Samples in a refrigerated incubator stand in a chamber at 2 to 50 °C, and this part forms its floor, sides and ceiling, wiped with water and 70% ethanol and sometimes holding a 2 L spill. With x from the middle, y from the cabinet's front face and z from the ground, its mouth is bedded in a plastic frame at y 0.9 to 6.9, whose opening is 571.7 x 845.7 mm with corners of 31 mm radius, centred at z 750; a flat back wall closes it at y 490, a separate stainless sill 35 mm high, welded across the floor at y 6, keeps a spill from running out at the mouth, and foam surrounds it. Four shelf rails on the sides, at y 70.5 and 390.5, bring in about 240 N a side, two M10 lamp stems pass the ceiling at x ±152.5, y 72, a 9.5 mm drain tube meets the floor at x -205, y 460, and a heater sheath near the back may reach 200 °C; 1,000 a year.

The heater rules out a plastic chamber, and 1,000 a year is too few for a deep-drawing tool of this size. So the liner is one strip of 0.76 mm 304, about 2.8 m long, laser cut, rolled at four corners and closed by a TIG weld.

The seam runs along the middle of the ceiling, where no spill stands on it. The corners have 30 mm radius inside, which can be rolled and lets a cloth reach everywhere.

Inside it measures 570 x 844 mm, so its outside fits the frame with 0.1 mm all round for sealant. It is 489 mm deep, from the frame's front to the back wall. The sheet can be thin because the foam behind it supports the sides under the rails.

Two 10.5 mm holes in the ceiling pass the lamp stems, well away from the seam. The floor's 9.7 mm hole fits closely round the drain tube, so that the joint can be welded tight.

The model, in FreeCAD:

```python
"""Liner.

The origin is the middle of its back end, at y 490 and z 750 in the cabinet.
Here +Y points up, and +Z runs forward to the mouth.
"""

import FreeCAD as App
import Part
from FreeCAD import Vector

T = 0.91
T_INOX = 0.76
LINER_Y = 490
LINER = (570, 844)
LINER_R = 30
LINER_D = LINER_Y - T
DRAIN_AT = (-205, 460)
LAMP_L = 288
LAMP_Y = 72
HOLDERS = [(s * (LAMP_L / 2 + 8.5), LAMP_Y) for s in (-1, 1)]
TUBE_HOLE = 9.7


def grown(size, by):
    return size[0] + 2 * by, size[1] + 2 * by


def rounded_box(size, radius, height):
    box = Part.makeBox(size[0], size[1], height, Vector(-size[0] / 2, -size[1] / 2, 0))
    uprights = [e for e in box.Edges if abs(e.CenterOfMass.z - height / 2) < 0.001]
    return box.makeFillet(radius, uprights)


y = LINER[1] / 2
outside = rounded_box(grown(LINER, T_INOX), LINER_R + T_INOX, LINER_D)
inside = rounded_box(LINER, LINER_R, LINER_D)
liner = outside.cut(inside)

# one strip, its seam welded along the ceiling
seam = Part.makeBox(0.2, 4 * T_INOX, LINER_D, Vector(-0.1, y - 2 * T_INOX, 0))
liner = liner.cut(seam)

for u, v in HOLDERS:
    hole = Part.makeCylinder(
        10.5 / 2, 2 * T_INOX, Vector(u, y - T_INOX / 2, LINER_Y - v), Vector(0, 1, 0)
    )
    liner = liner.cut(hole)

drain = Part.makeCylinder(
    TUBE_HOLE / 2,
    2 * T_INOX,
    Vector(DRAIN_AT[0], -y + T_INOX / 2, LINER_Y - DRAIN_AT[1]),
    Vector(0, -1, 0),
)
liner = liner.cut(drain)

result = liner.removeSplitter()
Part.show(result)
```
